Design the earth contact for the 32 A sockets of a portable power distribution board: it joins the plug's earth pin to a wire. Heights in mm are from the socket's inner floor.
- Plug pin: 8 diameter, entering from above and stopping at height 5.
- Earth must meet before the live contacts, whose mouths are at 41.5. A guide of 10.9 bore, from 44.2 to a shoulder at 46.7, centres the contact and keeps it in.
- Below the floor is a tube of 10.7 bore, 29 long, with a slot 5 wide in its lowest 10.5. Above the floor, 15 diameter is free.
- Wire: 6 mm² in a ferrule 3.9 across and 12 long, entering from below and changed with hand tools.
- A spring band 5 wide and 0.6 thick, of 10.2 bore, supplies the grip.
- Fault current reaches 6 kA briefly. Damp air, -20 to +75 °C.
- 16,000 a year.

Earth has to connect first, so the mouth stands at 46.5 mm, 5 mm above the live ones.

The contact is turned from C360 brass, which conducts well and cuts cleanly at 16,000 a year. Nickel plating protects it in damp air.

- **Socket end:** the 8 mm bore is reamed 42.5 mm deep, 1 mm past the pin of a plug pushed home. Two crossed slits, 24 mm long, make four fingers that can spread. A groove 0.15 mm deep keeps the spring band in place.
- **Section:** at this groove about 28 mm² of brass remains, over four times the wire's 6 mm².
- **Collar:** 12 mm across. It can't enter the 10.7 mm tube, so the floor takes the push of the plug.
- **Terminal:** a 4.5 mm bore, 13 mm deep, takes the ferrule. One M4 set screw clamps it through 3 mm of wall, and its end stands in the tube's slot, so the sleeve can't turn.

The model, in OpenSCAD:

```openscad
// Earth sleeve 32A.

$fn = 96;
eps = 0.01;

FLANGE_T = 5;
COLLAR_T = 2;
CONTACT_CHAMFER = 0.5;
SLEEVE_WALL = 1.25;
SLIT_W = 0.8;
SLIT_PINS = 4;  // slits are four diameters of the 6 mm live pin long
REAMER_STOCK = 0.2;
REAMER_ROOM = 1;  // drilled holes run on past reamer and tap
TAP_PAST = 1;
EARTH_SUNK = 3.5;  // the earth sleeve meets its pin first
BAND_BACK = 4;
BAND_GROOVE = [5.3, 0.15];  // length, depth

// Sizes that go with a rated current of 32 A
pin = 6;
length = 45;
terminal = 10.5;
collar = 12;
bore = 4.5;
tail = 22;
screw = 4;
screw_at = 6;
bore_l = screw_at + screw / 2 + 5;
pin_d = pin + 2;  // the earth pin is thicker

mouth = 55;
PITCH = 0.7;
TAP_DRILL = 3.3;

sleeve_top = mouth - EARTH_SUNK;
// The pin of a plug that is pushed home ends a millimetre short of this.
sleeve_depth = length - (mouth - sleeve_top) + 1;
top = tail + sleeve_top;

// The conductor's bore and the tapped hole of a contact; z = 0 is its rear end.
module terminal_holes() {
    translate([0, 0, -eps])
        cylinder(d = bore, h = bore_l + eps);
    translate([0, 0, -eps])
        cylinder(r1 = bore / 2 + CONTACT_CHAMFER + eps, r2 = bore / 2, h = CONTACT_CHAMFER + eps);
    for (hole = [[screw, TAP_PAST], [TAP_DRILL, TAP_PAST + 1.5 * PITCH]])
        translate([-hole[1], 0, screw_at])
            rotate([0, 90, 0])
                cylinder(d = hole[0], h = terminal);
}

// Terminal, collar and shank of a contact that stands on the floor and ends at tip; z = 0 is its rear end.
module contact_blank(floor_z, d, tip) {
    seat = tail + floor_z;
    r = terminal / 2;
    difference() {
        rotate_extrude()
            polygon([
                [0, 0],
                [r - CONTACT_CHAMFER, 0],
                [r, CONTACT_CHAMFER],
                [r, seat],
                [collar / 2, seat],
                [collar / 2, seat + COLLAR_T],
                [d / 2, seat + COLLAR_T],
                [d / 2, tail + tip],
                [0, tail + tip]
            ]);
        terminal_holes();
    }
}

// Radius of the groove in which a sleeve's spring lies.
function band_seat(pin) = pin / 2 + SLEEVE_WALL - BAND_GROOVE[1];

module washer(bore, outside, thick) {
    linear_extrude(thick)
        difference() {
            circle(d = outside);
            circle(d = bore);
        }
}

// Reamed hole for the pin, with its countersunk mouth at z = 0 and the drilled hole beyond.
module pin_hole() {
    r = pin_d / 2;
    drill = r - REAMER_STOCK / 2;
    rotate_extrude()
        polygon([
            [0, -sleeve_depth - REAMER_ROOM],
            [drill, -sleeve_depth - REAMER_ROOM],
            [drill, -sleeve_depth],
            [r, -sleeve_depth],
            [r, -CONTACT_CHAMFER],
            [r + CONTACT_CHAMFER + eps, eps],
            [0, eps]
        ]);
}

difference() {
    contact_blank(FLANGE_T, pin_d + 2 * SLEEVE_WALL, sleeve_top);
    translate([0, 0, top - BAND_BACK - BAND_GROOVE[0]])
        washer(2 * band_seat(pin_d), collar, BAND_GROOVE[0]);
    translate([0, 0, top]) {
        pin_hole();
        for (a = [0, 90])
            rotate([0, 0, a])
                translate([-SLIT_W / 2, -collar / 2, -SLIT_PINS * pin])
                    cube([SLIT_W, collar, SLIT_PINS * pin + eps]);
    }
}
```
